A fuse holder opens by swinging its fuse out on this part, by a fingertip and without tools; 120,000 a year, 500 V DC. Datum is the pivot, a 4.2 mm post 12 long between two cheeks 14.4 apart, each with a 5.2 mm boss round the post that stands in by 1.2. Shut, the 10.3 x 38 fuse has its middle 16.6 above and 13.3 behind the post, its upper end leaning out 10 degrees, gripped by sprung clips with gaps of 9.8 (lower) and 9.6 (upper). The upper jaws stand 29 to 36 above the post and reach out to 4.6 behind it; the lower ones stand from 2.5 below to 6.8 above it and reach out to 13.7 behind. Above, the housing is an arc of radius 40.2 about the post, with a notch 0.6 deep at 19 degrees outward from vertical. The housing's front lies 17 ahead of the post, and 22 ahead from 28 above it upward. Holders stand at 17.8 pitch, and a lid closes 31 ahead. The part swings 70 degrees, must stay shut even when empty, and must keep fingers off the clips as it moves.

To keep fingers out, the body is a sector of radius 39.8 that fills the housing's arc as it turns. It is 14 mm wide and cored from both sides to a 2 mm web, so the walls stay near 1.5 mm. Flame-retardant PA6 suits both the voltage and the snap.

The fuse slides down a bore of about 11 mm, which a slide forms. It stops at a foot and drops behind a ledge 39.2 mm away, which pushes it into the lower clip on closing. The cradle is 7 wide and passes between the jaws with at least 1.3 mm a side.

A slit frees part of the rim as a spring arm, 1.5 thick, with a ridge that stands 0.5 into the notch. About 12 mm from its root that strains it 1.5 x 1.5 x 0.5/12² = 0.8 %, fine for repeated use. The front is 17.6 wide, and its raised grip leaves a lip for the fingertip.

CAD program (CadQuery, mm):

```python
"""Fuse carrier. The fuse is pushed down the bore to the cradle's foot and drops forward behind a ledge, which drives it into the lower clip.
Here y points up and z ahead, and x = 0 is the middle of the width; the pivot is not the origin but lies at y = -19, z = 45."""

import math

import cadquery as cq

FINE_DRAFT = 0.6  # small mouldings and slender cores
NOSE = 45
SHELL_W, SHELL_ROOM, RIB, PLAY = 8.8, 7.2, 1.5, 0.2
CHEEK_H = 62
CARRIER_FACE = 64.4
GRIP_Z = 73
LIP_T = 2
GRIP_Y, LABEL_Y, LABEL_W, LABEL_H = 7.5, -6, 14.5, 17
FRONT_UNDERSIDE = [(-NOSE / 2, CHEEK_H + PLAY), (GRIP_Y - 0.3, CHEEK_H + PLAY), (GRIP_Y + 1.7, GRIP_Z - LIP_T), (NOSE / 2, GRIP_Z - LIP_T)]
FUSE_D = 10.3
FUSE_L = 38
PIVOT_Y = -19
PIVOT_Z = 45
PIVOT_D = 4.2
HUB_W = 12
FUSE_SLANT, FUSE_AHEAD, FUSE_BEHIND = 10, 14, 16  # from the pivot: both caps are off their clips before the fuse leaves the hood
SIDE = cq.Location(cq.Plane.named("YZ"))
PIVOT = cq.Location((PIVOT_Y, PIVOT_Z, 0))  # in the side view
POCKET = PIVOT * cq.Location((0, 0, 0), (0, 0, 1), FUSE_SLANT) * cq.Location((FUSE_AHEAD, -FUSE_BEHIND, 0))
FUSE = cq.Location((0, *POCKET.toTuple()[0][:2]), (1, 0, 0), FUSE_SLANT)
POCKET_L, POCKET_H, CRADLE_W = 39.2, 7, 7  # stops for a fuse of 38.6 at most; the cradle passes between the jaws
SLEEVE_D, SLEEVE_FROM, SLEEVE_L, TROUGH_L = 13.8, -9, 6, 13
GUIDE_R, PIP_ANGLE, PIP_BITE = 40.2, 19, 0.5
ARM_Y, ARM_ROOT, ARM_TIP = 14.8, 46, 60.5  # the carrier's snap arm
HEEL_R = NOSE / 2 + PIVOT_Y


def inset_corners(points, inwards, height):
    """The corners of an anticlockwise outline with its sides moved inwards, at a height above the side view."""
    points = [cq.Vector(*p) for p in points]
    up = cq.Vector(0, 0, 1)
    corners = []
    for before, corner, after in zip(points[-1:] + points[:-1], points, points[1:] + points[:1]):
        u, v = (corner - before).normalized(), (after - corner).normalized()
        corners.append(corner + up.cross(u + v) * (inwards / (1 + u.dot(v))) + up * height)
    return corners


def rounded(corners, rounds):
    """A closed outline with rounds: {corner: radius}"""
    wire = cq.Wire.makePolygon(corners, close=True)
    for i, radius in rounds.items():
        vertex = min(wire.Vertices(), key=lambda v: (v.Center() - corners[i]).Length)
        wire = wire.fillet2D(radius, [vertex])
    return wire


def drafted(points, length, draft=FINE_DRAFT, start=0, place=cq.Location()):
    """An outline in the side view, pulled towards +X; it narrows by the draft."""
    near = inset_corners(points, 0, start)
    far = inset_corners(points, length * math.tan(math.radians(draft)), start + length)
    flanks = [
        [a, b, c, d]
        for a, b, c, d in zip(near, near[1:] + near[:1], far[1:] + far[:1], far)
    ]
    faces = [cq.Face.makeFromWires(cq.Wire.makePolygon(loop, close=True)) for loop in [near, far, *flanks]]
    solid = cq.Solid.makeSolid(cq.Shell.makeShell(faces))
    return cq.Workplane(obj=solid.moved(SIDE * place))


def both_sides(part):
    return part.union(part.mirror("YZ"))


def snap_pip(grow, length):
    """The ridge that holds the carrier shut, in the housing's notch; flanks of 25 degrees"""
    place = PIVOT * cq.Location((0, 0, 0), (0, 0, 1), PIP_ANGLE) * cq.Location((GUIDE_R + PIP_BITE + grow, 0, 0))
    return drafted([(0, 0), (-1.5, 3.2), (-1.5, -3.2)], length, place=place)


def carrier_side(inset, length, draft=FINE_DRAFT, start=0):
    """One side of the carrier's body, a sector that fills the hood as it swings; with an inset, of its cored pockets."""
    end, lap = NOSE / 2, 0.6 * (1 - inset)
    outline = [(inset - end, 0), (end, 0), *[(y - lap, z + lap) for y, z in reversed(FRONT_UNDERSIDE[1:])],
               (inset - end, CHEEK_H + PLAY + lap)]
    floor = POCKET_H + inset
    above = [(-NOSE, floor), (NOSE, floor), (NOSE, floor + 2 * NOSE), (-NOSE, floor + 2 * NOSE)]
    radius = GUIDE_R - 2 * PLAY - inset
    sector = cq.Solid.makeCone(
        radius, radius - length * math.tan(math.radians(draft)), length,
        cq.Vector(start, PIVOT_Y, PIVOT_Z), cq.Vector(1, 0, 0),
    )
    return (
        drafted(outline, length, draft, start)
        .intersect(drafted(above, length, draft, start, POCKET))
        .intersect(cq.Workplane(obj=sector))
    )


def carrier_bore():
    place = FUSE * cq.Location((0, -FUSE_L / 2, 0), (1, 0, 0), -90) * cq.Location((0, 0, 0), (0, 0, 1), 90)
    return cq.Workplane(obj=cq.Solid.makeCone(FUSE_D / 2 + 0.3, FUSE_D / 2 + 1, 70).moved(place))


end, half = NOSE / 2, SHELL_ROOM - PLAY
foot, ledge = -FUSE_L / 2, POCKET_L - FUSE_L / 2

carrier = both_sides(carrier_side(0, half).union(snap_pip(0, half)))

# cored from both sides to a web
pocket = carrier_side(RIB, half - 1, -FINE_DRAFT, start=1)
carrier = carrier.cut(pocket).cut(pocket.mirror("YZ"))

# a window in the web and a slit free the rim as a spring arm, which carries the ridge
window = (
    cq.Workplane("XY", origin=(0, ARM_Y, ARM_ROOT))
    .box(2, NOSE, ARM_TIP - ARM_ROOT + 0.5, centered=(True, False, False))
    .intersect(
        cq.Workplane("YZ", origin=(-1, PIVOT_Y, PIVOT_Z)).circle(GUIDE_R - 2 * PLAY - RIB).extrude(2)
    )
)
slit = [(ARM_Y - 1, ARM_TIP), (ARM_Y - 1 + NOSE, ARM_TIP), (ARM_Y - 1 + NOSE, ARM_TIP + 1.2), (ARM_Y - 1, ARM_TIP + 1.2)]
carrier = carrier.cut(window).cut(both_sides(drafted(slit, half, -FINE_DRAFT)))

# front with the raised grip; a fingertip hooks under its upper edge
front = [*FRONT_UNDERSIDE, (end, GRIP_Z), (GRIP_Y, GRIP_Z), (GRIP_Y - 2, CARRIER_FACE), (-end, CARRIER_FACE)]
narrowing = SHELL_W * math.tan(math.radians(FINE_DRAFT))
front_half = cq.Solid.makeLoft([
    rounded(inset_corners(front, 0, 0), {5: 1.5, 6: 1.5}),
    rounded(inset_corners(front, narrowing, SHELL_W), {5: 1.5 - narrowing, 6: 1.5 + narrowing}),
])
carrier = carrier.union(both_sides(cq.Workplane(obj=front_half.moved(SIDE))))

# cradle and ledge
neck, top = SLEEVE_FROM + SLEEVE_L, POCKET_H + 1
cradle = [(foot - 2, -POCKET_H), (13, -POCKET_H), (13, 0), (neck, 0), (neck, top), (foot, top), (foot - 2, 3)]
stop = [(ledge, 4), (ledge + 2, 4), (ledge + 2, top), (ledge, top)]
for outline in (cradle, stop):
    carrier = carrier.union(both_sides(drafted(outline, CRADLE_W / 2, place=POCKET)))

# sleeve, and a trough that ends short of the upper jaws' circle
sleeve = cq.Solid.makeCylinder(SLEEVE_D / 2, TROUGH_L).moved(FUSE * cq.Location((0, SLEEVE_FROM, 0), (1, 0, 0), -90))
trough = (
    cq.Workplane(cq.Plane(FUSE))
    .workplane(offset=1)
    .center(0, neck)
    .box(SLEEVE_D, TROUGH_L, POCKET_H - 1.05, centered=(True, False, False))
)
carrier = carrier.union(cq.Workplane(obj=sleeve)).cut(trough).cut(carrier_bore())

# hub
hub_half = HUB_W / 2 - PLAY
hole_r, recess_r = (PIVOT_D + PLAY) / 2 - 0.05, PIVOT_D / 2 + 0.5 + PLAY
mouth_r = hole_r + 0.07 * hub_half / half
hub = cq.Workplane("XY", origin=(0, PIVOT_Y, PIVOT_Z))
heel = (
    hub.polyline([
        (-hub_half, 0), (hub_half, 0), (hub_half, HEEL_R - 0.2), (0, HEEL_R - 0.1), (-hub_half, HEEL_R - 0.2),
    ])
    .close()
    .revolve(360, (0, 0, 0), (1, 0, 0))
)
pivot_hole = (
    hub.polyline([
        (-hub_half - half, 0), (hub_half + half, 0),
        (hub_half + half, recess_r), (hub_half, recess_r), (hub_half, mouth_r),
        (0, hole_r),
        (-hub_half, mouth_r), (-hub_half, recess_r), (-hub_half - half, recess_r),
    ])
    .close()
    .revolve(360, (0, 0, 0), (1, 0, 0))
)
carrier = carrier.union(heel).cut(pivot_hole)

# label field with a nail groove
for height, depth in ((LABEL_H, 0.5), (1.8, 1)):
    slope = 2 * depth * math.tan(math.radians(FUSE_SLANT + 2))
    carrier = carrier.cut(
        cq.Workplane("XY", origin=(0, LABEL_Y + (LABEL_H - height) / 2, CARRIER_FACE))
        .rect(LABEL_W, height)
        .workplane(offset=-depth)
        .rect(LABEL_W - slope, height - slope)
        .loft()
    )

result = carrier
```
